- Carries the tyre of a driven wheel on a small indoor carrier, and takes its torque from a keyed axle.
- Datum: the outer face of a spacer ring on the axle, 31 mm across, that the hub is clamped against; outboard is positive.
- Axle: 25 mm, ending at +21.5, with a key 8 wide and 18 long that stands 3 mm proud, its middle at +10.5. A 36 mm washer and a screw clamp the hub from outside.
- Tyre, moulded on: 150 mm outside, 12 thick, about 40 wide, its middle at -4.
- The outer wheel bearing's middle is at -10. Its housing is 60 mm across up to -4, with a 90 mm flange from -26 to -18.
- Loads: 1.7 kN on the wheel, 52 N m at peak.
- Needed: 240 a year.

The tyre's middle lies inboard of the spacer's face, over the bearing housing, so the hub has to be a dish. That keeps the wheel load only 6 mm from the outer bearing's middle.

I turn it from continuous-cast iron bar, which cuts easily and suits a solid shape at this number. The rim is 126 mm across and 40 wide. Its sleeve reaches back over the housing with a wall of 6 to 8 mm, and passes the 90 mm flange with 11.5 mm to spare.

The web is 16 mm thick. A 46 mm boss lengthens the bore to 22, just past the axle's end, so the washer clamps the hub and not the axle. At 52 N m the key pushes with 52 / 0.0125 = 4.2 kN on 10 x 3 mm of straight flank, or 139 MPa, which iron bears in compression. The keyway is broached. Six 20 mm holes take out 0.2 kg.

The part in CadQuery (millimetres):

```python
"""Wheel hub. z runs outboard along the axle, and the datum, the spacer's outer face, lies at z = 36."""

import math
import cadquery as cq


def polar(radius, angle):
    return radius * math.cos(math.radians(angle)), radius * math.sin(math.radians(angle))


def bolt_circle(d, count, first=0, centre=(0, 0)):
    return [(centre[0] + x, centre[1] + y) for x, y in (polar(d / 2, first + 360 * k / count) for k in range(count))]


LEAD_IN = 0.5
WHEEL_D, WHEEL_W, TYRE_T, WHEEL_Y = 150, 40, 12, 208
BRACKET_Y = 176
HUB_BEARING = (25, 32, 47, 12)  # 6005: bore, over the inner ring, outside, width
HUB_BEARINGS = (4, 20)
HUB_FROM, HUB_TO, RIM_FROM = HUB_BEARINGS[1] + HUB_BEARING[3], 58, WHEEL_Y - WHEEL_W / 2 - BRACKET_Y
RIM_TO, RIM_R = RIM_FROM + WHEEL_W, WHEEL_D / 2 - TYRE_T
HUB_HOLES, HUB_HOLE_D = bolt_circle(78, 6), 20


def steps(*rows, start=LEAD_IN, end=LEAD_IN):
    """The outside of a shaft from rows (diameter, from, to), with a chamfer at each end."""
    points = [(d / 2, z) for d, z0, z1 in rows for z in (z0, z1)]
    (r0, z0), (r1, z1) = points[0], points[-1]
    return [(r0 - start, z0), (r0, z0 + start), *points[1:-1], (r1, z1 - end), (r1 - end, z1)]


def bores(*rows, start=LEAD_IN, end=LEAD_IN):
    """The inside of a ring from rows (diameter, from, to), with a lead-in at each mouth."""
    points = [(d / 2, z) for d, z0, z1 in rows for z in (z0, z1)]
    (r0, z0), (r1, z1) = points[0], points[-1]
    return [(r0 + start, z0), (r0, z0 + start), *points[1:-1], (r1, z1 - end), (r1 + end, z1)]


SPACER_L = HUB_BEARINGS[1] - HUB_BEARINGS[0] - HUB_BEARING[3]
HUB_OUT = steps((2 * RIM_R, RIM_FROM, RIM_TO), (46, RIM_TO, HUB_TO))
HUB_WEB = HUB_FROM + SPACER_L
HUB_DISH = [(RIM_R - 6, RIM_FROM), (RIM_R - 8, HUB_WEB)]
HUB_IN = bores((HUB_BEARING[0], HUB_WEB, HUB_TO))

KEYWAY = {14: (5, 9.3), 16: (5, 10.3), 20: (6, 12.8), 25: (8, 15.8)}  # DIN 6885 hubs: width, reach from the axis

hub = (
    cq.Workplane("XZ")
    .polyline([*HUB_OUT, *(HUB_DISH + HUB_IN)[::-1]])
    .close()
    .revolve(360, (0, 0), (0, 1))
)

holes = (
    cq.Workplane("XY", origin=(0, 0, HUB_WEB))
    .pushPoints(HUB_HOLES)
    .circle(HUB_HOLE_D / 2)
    .extrude(RIM_TO - HUB_WEB)
)

key_width, key_reach = KEYWAY[HUB_BEARING[0]]
keyway = cq.Workplane("XY", origin=(0, 0, HUB_WEB)).box(
    key_reach, key_width, HUB_TO - HUB_WEB, centered=(False, True, False)
)

result = hub.cut(holes).cut(keyway)
```
